A disposable chip needs a body with five circuits; in each, buffer at 1,000 µL/min sheathes a sample, mixes with it and reaches a glass floor within 40 ms, at up to 0.8 bar. In mm from its centre, it fills 52 × 25.5 and takes 15 connectors from above at 4.5 pitch, seven at y = 9 and eight at y = -9, from x = -14.5; each has a 6% cone, 2.62 at the tip, a 0.79 tube up to 1 past it, and is pushed with up to 35 N on a flat plate. Underneath go a 0.08 seal, over 3 mm pins at (±20.75, -1.75), and glass of 50 × 24 × 0.17, while a 23 × 13.4 film centred at x = -1 closes the top and 5 mm clip feet press with 3 N at (-20.9, -7.2) and (19.4, 7.2). Isopropanol and 0.5 M sodium hydroxide pass through; 20,000 are needed yearly.

The outlet has to escape from a buffer loop that surrounds the mixer, so I put grooves in both faces of a 1.5 mm plate and join them with tapered holes. Loops and mixers lie on top, under the film; feeds, observation channels and outlets lie below.

COC resists both liquids and can be injection moulded with fine grooves, and 20,000 a year pays for the tool. The mixer grooves are 0.15 mm wide and 0.18 mm deep, with 10° of draft so that they release.

Each socket repeats the 6% taper and leaves 0.3 mm under the connector's tip for tolerance. A 0.85 mm well below it takes the tube.

Seal and glass together are 0.25 mm thick. The rim is 0.28 mm high, so the chip stands on plastic, and the glass meets the plate only when a connector is pushed home. One pin hole is round and the other oblong, which allows for error in the pins' spacing.

The part in FreeCAD (millimetres):

```python
"""Body."""

import math

import FreeCAD as App
import Part
from FreeCAD import Vector

LENGTH, WIDTH = 52, 25.5
PLATE_T = 1.5
DRAFT, PIN_DRAFT, GROOVE_DRAFT, MARK_DRAFT = 2, 1, 10, 45
GLASS_L, GLASS_W, GLASS_PLAY = 50, 24, 0.15
GLASS_T = 0.17
GLASS_Z = 0.03  # the chip stands on its rim; under a push on a port the glass lands on the preparation plate
POCKET_L, POCKET_W = GLASS_L + 2 * GLASS_PLAY, GLASS_W + 2 * GLASS_PLAY
FILM_T = 0.08
RIM_H = FILM_T + GLASS_T + GLASS_Z
PORT_PITCH, ROW_Y = 4.5, 9
MIDDLE_X = -1  # the middle circuit; ports and circuits are counted from it
SHORT_ROW, LONG_ROW = range(-3, 4), range(-3, 5)
PORT_TOP_D, PORT_ROOT_D, PORT_EDGE_R = 4, 4.1, 0.1
PORT_H = 3.5
MOUTH_D, LUER_TAPER = 2.8, 0.06
ENTRY_D, LEAD_IN = 3.2, 0.5
LUER_TRAVEL, FLOOR_GAP = 3, 0.3  # the connector wedges this deep, and so far above the socket's floor
SOCKET_H = LUER_TRAVEL + FLOOR_GAP
WELL_D, WELL_DRAFT, WELL_LEAD_IN = 0.85, 1, 0.1
FUNNEL_H, WELL_H, WELL_TIP_H = 0.1, 0.9, 0.2
VIA_D = 0.3
CIRCUITS = range(-2, 3)
CIRCUIT_PITCH = 3.5
BUFFER_Y, EXIT_Y = 5.6, 1.6  # vias at the head of the buffer loop and at the end of the mixer
MIXER_L, SAMPLE_L = 4.4, 7  # from the exit via to the junction, and to the sample via
LOWER_DEPTH, UPPER_DEPTH = 0.12, 0.18
FEED_W, VIEW_W, ARM_W, MIXER_W = 0.5, 0.6, 0.4, 0.15
VIEW_L = 2.1  # straight of the observation channel
LOOP_PITCH, LOOP_HALF, LOOP_R = 3.65, 1.4, 0.6
TESLA_LOOPS, TESLA_START, TESLA_PITCH = 6, 0.4, 0.65
TESLA_SWING, TESLA_RUN, TESLA_R = 0.7, 0.35, 0.2
OUTLET_R = 0.7
TURN_Y, SIDE_TURN_Y = 4.2, 4.5  # where the three inner and the two outer outlets turn off
BYPASS_Y, OUTER_BYPASS_Y = 10, 11  # the inner ones pass behind the buffer ports
SIDE_CORNER = (11, SIDE_TURN_Y)
BETWEEN_PORTS = [(5.4, 5.2), (6.4, 7.2), (7.1, BYPASS_Y)]
OUTLET_CORNERS = {
    -2: [SIDE_CORNER],
    -1: [*BETWEEN_PORTS, (11.5, BYPASS_Y)],
    0: [(1.3, 5), (2.5, OUTER_BYPASS_Y), (11.5, OUTER_BYPASS_Y)],
    1: [*BETWEEN_PORTS, (10.4, BYPASS_Y), (12.3, 7.8), (15.1, 5.9)],
    2: [SIDE_CORNER],
}
PIN_X, PIN_Y, PIN_D, SLOT_L, PIN_LEAD_IN = 20.75, -1.75, 3, 4, 0.2
ALIGN_Y, ALIGN_PITCH, ALIGN_D = -1, 2.9, 2.5
ARROW_TIP, ARROW_L, ARROW_W, HEAD_L, HEAD_W = 12.9, 4.3, 1, 1.3, 2.3
PAD_D, PADS = 5.8, [(-20.9, -7.2), (19.4, 7.2)]
EJECTOR_D, EJECTOR_ENDS, EJECTOR_EDGE_Y, EJECTOR_END_Y = 1.5, (-24.3, 22.7), 11.3, 4.5
INNER_EJECTOR_D, INNER_EJECTOR_X, INNER_EJECTOR_Y = 2, 12.3, 4
MARK_DEPTH, EJECTOR_DEPTH = 0.15, 0.08

# Height of the face, depth and draft of what is sunk into it
LOWER_LEVEL = (0, LOWER_DEPTH, GROOVE_DRAFT)
UPPER_LEVEL = (PLATE_T, -UPPER_DEPTH, GROOVE_DRAFT)
PIN_LEVEL = (0, PLATE_T, -PIN_DRAFT)


def port(column, side):
    """Centre of a port: side 1 is the short (buffer) row, -1 the long (sample) row."""
    return Vector(MIDDLE_X + column * PORT_PITCH, side * ROW_Y, 0)


def buffer_via(n):
    return Vector(MIDDLE_X + n * CIRCUIT_PITCH, BUFFER_Y, 0)


def exit_via(n):
    return Vector(MIDDLE_X + n * CIRCUIT_PITCH, EXIT_Y, 0)


def flow_axis(n):
    """Each mixer lies on the line from its sample port to its exit via."""
    return (exit_via(n) - port(n, -1)).normalize()


def sample_via(n):
    return exit_via(n) - flow_axis(n) * SAMPLE_L


def junction(n):
    return exit_via(n) - flow_axis(n) * MIXER_L


OUTLET_PORTS = {-2: port(-3, -1), -1: port(-3, 1), 0: port(3, 1), 1: port(4, -1), 2: port(3, -1)}
ALIGN_CENTRES = [(MIDDLE_X + n * ALIGN_PITCH, ALIGN_Y) for n in CIRCUITS]


def rectangle(length, width):
    x, y = length / 2, width / 2
    return [Vector(-x, -y, 0), Vector(x, -y, 0), Vector(x, y, 0), Vector(-x, y, 0)]


def tapered(points, height, taper):
    """Prism on a counterclockwise polygon, its walls leaning in by the taper."""
    inset = abs(height) * math.tan(math.radians(taper))
    far = []
    for before, point, after in zip(points[-1:] + points[:-1], points, points[1:] + points[:1]):
        a, b = (point - before).normalize(), (after - point).normalize()
        inward = Vector(-a.y - b.y, a.x + b.x, 0)
        far.append(point + inward * (inset / (1 + a.dot(b))) + Vector(0, 0, height))
    wires = [Part.makePolygon(p + p[:1]) for p in (points, far)]
    return Part.makeLoft(wires, True, True)


def section(point, along, width, level, half=False):
    """Cross-section of a groove, or only its right half, with draft on the walls."""
    z, depth, draft = level
    right = Vector(along.y, -along.x, 0).normalize()
    mouth = width / 2
    floor = mouth - abs(depth) * math.tan(math.radians(draft))
    left = 0 if half else -1
    corners = [(left * mouth, z), (mouth, z), (floor, z + depth), (left * floor, z + depth)]
    points = [point + right * x + Vector(0, 0, h) for x, h in corners]
    return Part.Face(Part.makePolygon(points + points[:1]))


def straight(start, end, width, level):
    return section(start, end - start, width, level).extrude(end - start)


def bend(start, along, radius, turn, width, level):
    """Arc of a groove; it turns left for a positive angle."""
    side = 1 if turn > 0 else -1
    centre = start + Vector(-along.y, along.x, 0) * (side * radius)
    return section(start, along, width, level).revolve(centre, Vector(0, 0, side), abs(turn))


def round_end(point, along, width, level, turn=180):
    """Round end of a groove, or the outside of a sharp corner to the left."""
    return section(point, along, width, level, half=True).revolve(point, Vector(0, 0, 1), turn)


def groove(points, width, level, radius=0, close=False):
    """Pieces of a round-ended groove along the points, its bends rounded to the radius."""
    if close:
        points = points + points[:2]
    pieces = []
    ends = [points[0]]
    for before, corner, after in zip(points, points[1:], points[2:]):
        a, b = (corner - before).normalize(), (after - corner).normalize()
        turn = math.atan2(a.cross(b).z, a.dot(b))
        setback = radius * math.tan(abs(turn) / 2)
        ends += [corner - a * setback, corner + b * setback]
        pieces.append(bend(ends[-2], a, radius, math.degrees(turn), width, level))
    ends.append(points[-1])
    if close:
        ends = [ends[-2]] + ends[1:-2]
    else:
        pieces.append(round_end(points[0], points[0] - points[1], width, level))
        pieces.append(round_end(points[-1], points[-1] - points[-2], width, level))
    pieces += [straight(start, end, width, level) for start, end in zip(ends[::2], ends[1::2])]
    return pieces


def lower_channels(n):
    """On the glass: buffer feed, sample feed, observation channel and outlet of one circuit."""
    turn = Vector(exit_via(n).x, SIDE_TURN_Y if abs(n) == 2 else TURN_Y, 0)
    corners = [Vector(MIDDLE_X + (x if n >= 0 else -x), y, 0) for x, y in OUTLET_CORNERS[n]]
    return (groove([port(n, 1), buffer_via(n)], FEED_W, LOWER_LEVEL)
            + groove([port(n, -1), sample_via(n)], FEED_W, LOWER_LEVEL)
            + groove([exit_via(n), exit_via(n) + Vector(0, VIEW_L, 0)], VIEW_W, LOWER_LEVEL)
            + groove([exit_via(n), turn, *corners, OUTLET_PORTS[n]], FEED_W, LOWER_LEVEL, OUTLET_R))


def tesla_mixer(hand):
    """Sample groove and mixer along +x, the junction at the origin. At each fork one stream
    crosses over, and the other runs on, curls back and runs against it. The first fork
    crosses to the left for hand 1, to the right for -1."""
    size = (MIXER_W, UPPER_LEVEL)
    corner_angle = math.degrees(math.atan2(TESLA_SWING, TESLA_RUN))
    pieces = []
    inlet = Vector(MIXER_L - SAMPLE_L, 0, 0)
    for k in range(TESLA_LOOPS):
        side = hand * (-1) ** k
        fork = Vector(TESLA_START + k * TESLA_PITCH, hand * (k % 2) * TESLA_SWING, 0)
        across = Vector(TESLA_RUN, side * TESLA_SWING, 0)
        turn, back = fork + Vector(TESLA_RUN, 0, 0), Vector(0, side * 2 * TESLA_R, 0)
        pieces += [
            straight(inlet, turn, *size),
            bend(turn, Vector(1, 0, 0), TESLA_R, side * 180, *size),
            straight(turn + back, fork + across * (2 * TESLA_R / TESLA_SWING), *size),
            straight(fork, fork + across, *size),
        ]
        inlet = fork + across
        pieces.append(round_end(inlet, Vector(-1, 0, 0) if side > 0 else across, *size, corner_angle))
    pieces.append(straight(inlet, Vector(MIXER_L, 0, 0), *size))
    return pieces


def upper_channels(n):
    """Under the cover: buffer loop, sample groove and mixer of one circuit."""
    along = flow_axis(n)
    right = Vector(along.y, -along.x, 0)
    arms = []
    for side in (-1, 1):
        head = Vector(MIDDLE_X + n * LOOP_PITCH + side * LOOP_HALF, BUFFER_Y, 0)
        foot = junction(n) + right * (side * LOOP_HALF)
        knee = [foot + along * ((head.x - foot.x) / along.x)] if n else []
        arms.append([head, *knee, foot])
    loop = groove([*arms[0], *reversed(arms[1])], ARM_W, UPPER_LEVEL, LOOP_R, close=True)
    frame = App.Placement(junction(n), App.Rotation(Vector(1, 0, 0), along)).toMatrix()
    return loop + [piece.transformed(frame) for piece in tesla_mixer(1 if n <= 0 else -1)]


def socket():
    """The room of a port, from its mouth down: lead-in, taper, funnel and tube well."""
    well_top = SOCKET_H + FUNNEL_H + WELL_LEAD_IN
    profile = [(0, 0), (ENTRY_D / 2, 0),
               *[((MOUTH_D - LUER_TAPER * depth) / 2, -depth) for depth in (LEAD_IN, SOCKET_H)],
               (WELL_D / 2 + WELL_LEAD_IN, -SOCKET_H - FUNNEL_H), (WELL_D / 2, -well_top),
               (WELL_D / 2 - WELL_H * math.tan(math.radians(WELL_DRAFT)), -well_top - WELL_H),
               (0, -well_top - WELL_H - WELL_TIP_H), (0, 0)]
    face = Part.Face(Part.makePolygon([Vector(x, 0, z) for x, z in profile]))
    return face.revolve(Vector(0, 0, 0), Vector(0, 0, 1), 360)


def round_mark(x, y, diameter, z, depth):
    """The room of a shallow round mark, sunk into the face at height z."""
    floor_r = diameter / 2 - abs(depth) * math.tan(math.radians(MARK_DRAFT))
    direction = Vector(0, 0, 1 if depth > 0 else -1)
    return Part.makeCone(diameter / 2, floor_r, abs(depth), Vector(x, y, z), direction)


ports = [port(c, 1) for c in SHORT_ROW] + [port(c, -1) for c in LONG_ROW]
vias = [via(n) for n in CIRCUITS for via in (buffer_via, sample_via, exit_via)]

# Plate, with the rim round the glass's pocket
plate = rectangle(LENGTH, WIDTH)
body = tapered(plate, PLATE_T, DRAFT).fuse(tapered(plate, -RIM_H, DRAFT))
body = body.cut(tapered(rectangle(POCKET_L, POCKET_W), -RIM_H, -GROOVE_DRAFT))

# Locating holes, through the plate and narrowest at the bond face
pin_top_r = PIN_D / 2 + PLATE_T * math.tan(math.radians(PIN_DRAFT))
round_hole = Part.makeCone(PIN_D / 2, pin_top_r, PLATE_T, Vector(-PIN_X, PIN_Y, 0))
slot_half = (SLOT_L - PIN_D) / 2
slot = groove([Vector(PIN_X - slot_half, PIN_Y, 0), Vector(PIN_X + slot_half, PIN_Y, 0)], PIN_D, PIN_LEVEL)
body = body.cut([round_hole] + slot)
hole_edges = [e for e in body.Edges if e.BoundBox.ZMin > PLATE_T - 0.01 and e.Length < WIDTH / 2]
body = body.makeChamfer(PIN_LEAD_IN, hole_edges)

# Mini-luer ports
top = Vector(0, 0, PLATE_T)
body = body.fuse([Part.makeCone(PORT_ROOT_D / 2, PORT_TOP_D / 2, PORT_H, p + top) for p in ports])
port_edges = [e for e in body.Edges
              if isinstance(e.Curve, Part.Circle) and e.Curve.Radius > PORT_TOP_D / 2 - 0.01]
body = body.makeFillet(PORT_EDGE_R, port_edges)
port_room = socket()
body = body.cut([port_room.translated(p + Vector(0, 0, PLATE_T + PORT_H)) for p in ports])

# Channels of both levels, the vias between them, and the ports' holes
for n in CIRCUITS:
    body = body.cut(lower_channels(n))
    body = body.cut(upper_channels(n))
body = body.removeSplitter()
via_top_r = VIA_D / 2 + PLATE_T * math.tan(math.radians(DRAFT))
body = body.cut([Part.makeCone(VIA_D / 2, via_top_r, PLATE_T, p) for p in vias + ports])

# Alignment circles: air pockets behind the glass
body = body.cut([round_mark(x, y, ALIGN_D, 0, LOWER_DEPTH) for x, y in ALIGN_CENTRES])

# Arrows toward the alignment circles, and the two corner pads
outline = [(0, 0), (HEAD_L, -HEAD_W / 2), (HEAD_L, -ARROW_W / 2), (ARROW_L, -ARROW_W / 2),
           (ARROW_L, ARROW_W / 2), (HEAD_L, ARROW_W / 2), (HEAD_L, HEAD_W / 2)]
arrow = tapered([Vector(MIDDLE_X + ARROW_TIP + x, ALIGN_Y + y, PLATE_T) for x, y in outline],
                -MARK_DEPTH, MARK_DRAFT)
arrows = [arrow, arrow.rotated(Vector(MIDDLE_X, ALIGN_Y, 0), Vector(0, 0, 1), 180)]
body = body.cut(arrows + [round_mark(x, y, PAD_D, PLATE_T, -MARK_DEPTH) for x, y in PADS])

# Ejector marks: round the border, between the ports, and beside the cover
between_ports = [port(c - 0.5, 1).x for c in range(LONG_ROW.start, LONG_ROW.stop + 1, 2)]
border = ([(x, s * EJECTOR_EDGE_Y) for x in (*EJECTOR_ENDS, *between_ports) for s in (-1, 1)]
          + [(x, s * EJECTOR_END_Y) for x in EJECTOR_ENDS for s in (-1, 1)])
inner = [(MIDDLE_X + i * INNER_EJECTOR_X, j * INNER_EJECTOR_Y) for i in (-1, 1) for j in (-1, 1)]
body = body.cut([round_mark(x, y, EJECTOR_D, PLATE_T, -EJECTOR_DEPTH) for x, y in border]
                + [round_mark(x, y, INNER_EJECTOR_D, PLATE_T, -EJECTOR_DEPTH) for x, y in inner])

result = body
Part.show(result)
```
